Here's the bracket for the undriven end of a long roller brush on a panel-cleaning robot. It reaches from the end of the head's beam to the roller's bearing. Datum: the roller's axis and the plane of the beam's end face, in mm.

The beam's end is 20 wide and 40 high, with M5 threads 96 behind the axis, at 0 and 20 above it. The hood's end plate has an M5 nut 44 behind the axis, level with it. The bearing is a 6902, 15 × 28 × 7, pressed on the roller's shaft. Its outer face lies 5.7 outside the plane and must be free to move 0.8 further out, then be stopped.

Allow 100 N in any direction across the roller's axis, from a brush at its peak torque and half the roller's weight. It works wet. 400 per year.

All the mountings lie on one plane, so the arm is flat: 8 mm 6061-T6, cut by laser, with only the bearing's seat milled and bored.

The seat is 28.02 across, a sliding fit, because the bearing must move endwise. It is 6.5 deep from the beam's side. That puts its floor 0.8 beyond the bearing, and the remaining 1.5 mm lip, open to 24, is the stop. A boss 40 across leaves 6 mm of metal round the seat.

Between beam and boss the arm is about 27 deep. The worst bending is where it leaves its pad, 84 mm from the axis: 100 N × 84 = 8.4 N·m on 8 × 27²/6 = 972 mm³, or 9 MPa. Two screws hold it to the beam and a third ties in the hood's end.

The part in build123d (millimetres):

```python
"""Idle arm.

x runs from the beam toward the roller, y up. The roller's axis is at x = 194, y = 60.
The face z = 8 lies on the beam's end, and z = 0 is the outer face.
"""

import math
from build123d import *

CLEAR = {3: 3.4, 4: 4.5, 5: 5.5, 6: 6.6, 8: 9}
LEAD_IN = 0.5
BEARING = {6004: (20, 42, 12, 27), 6001: (12, 28, 8, 17.1), 6902: (15, 28, 7, 19.2)}
SLIP = 0.02  # added to the bearing's outside diameter, so that it slides in its seat
BEAM_Y, BEAM_Z, BEAM_W, BEAM_H = 98, 70, 20, 40  # 20 x 40 profile, slot 6
BEAM_BACK, BEAM_TOP, BEAM_LOW = BEAM_Y - BEAM_W / 2, BEAM_Z + BEAM_H / 2, BEAM_Z - BEAM_H / 2
SLOT_Z = (BEAM_Z - 10, BEAM_Z + 10)
HOOD_END_SCREW = (150, 60)
BRUSH_Y = 194
BRUSH_Z = 60
ARM_T = 8
ARM_BOSS_R = 20
ARM_SEAT = 6.5
ARM_LIP_D = 24
IDLE_ARM_TOP = (75, 66)
Z = Vector(0, 0, 1)
UP = (Align.CENTER, Align.CENTER, Align.MIN)


def facing(point, way, across=None):
    """The place whose z axis runs from the point along the way."""
    return Plane(origin=Vector(point), x_dir=across, z_dir=way).location


def outline(corners):
    """A face through corners (x, y), or (x, y, radius) where they are rounded."""
    points, runs = [Vector(c[0], c[1]) for c in corners], []
    for k, corner in enumerate(corners):
        p, radius = points[k], corner[2] if len(corner) > 2 else 0
        back, on = (points[k - 1] - p).normalized(), (points[(k + 1) % len(points)] - p).normalized()
        half = math.radians(back.get_angle(on)) / 2
        reach = radius / math.tan(half)
        runs.append((p + back * reach, p + (back + on).normalized() * (radius / math.sin(half) - radius) if radius else None, p + on * reach))
    edges = []
    for k, (start, middle, end) in enumerate(runs):
        if (start - runs[k - 1][2]).length > 1e-6:
            edges.append(Edge.make_line(runs[k - 1][2], start))
        if middle is not None:
            edges.append(Edge.make_three_point_arc(start, middle, end))
    face = Face(Wire(edges))
    return face if face.normal_at().Z > 0 else -face


def holes(diameter, points, way, depth):
    """Plain holes from the points along the way."""
    with Locations(*[facing(p, way) for p in points]):
        Cylinder(diameter / 2, depth, align=UP, mode=Mode.SUBTRACT)


def lead_in(part, radius, *levels):
    """Chamfers the mouths of the holes of this radius at these heights."""
    chamfer(part.edges().filter_by(GeomType.CIRCLE).filter_by(lambda e: abs(e.radius - radius) < 0.01 and any(abs(e.center().Z - z) < 0.01 for z in levels)), LEAD_IN)


ARM_SCREWS = [*[(BEAM_Y, z) for z in SLOT_Z], HOOD_END_SCREW]
IDLE_BORE = BEARING[6902][1] + SLIP
pad = [(BEAM_BACK - 1, BEAM_LOW, 4), (BEAM_BACK - 1, BEAM_TOP, 4)]
top = IDLE_ARM_TOP
bore = IDLE_BORE
seat_z = ARM_T
way = -Z

with BuildPart() as part:
    with BuildSketch():
        add(outline([(BEAM_Y + 12, BEAM_TOP, 4), (BEAM_Y + 12, top[0], 4), (BRUSH_Y, top[1]), (BRUSH_Y, BRUSH_Z - ARM_BOSS_R), *pad]))
        with Locations((BRUSH_Y, BRUSH_Z)):
            Circle(ARM_BOSS_R)
            Circle(ARM_LIP_D / 2, mode=Mode.SUBTRACT)
    extrude(amount=ARM_T)
    holes(bore, [(BRUSH_Y, BRUSH_Z, seat_z)], way, ARM_SEAT)
    lead_in(part, bore / 2, seat_z)
    holes(CLEAR[5], [(*p, 0) for p in ARM_SCREWS], Z, ARM_T)

result = part.part
```
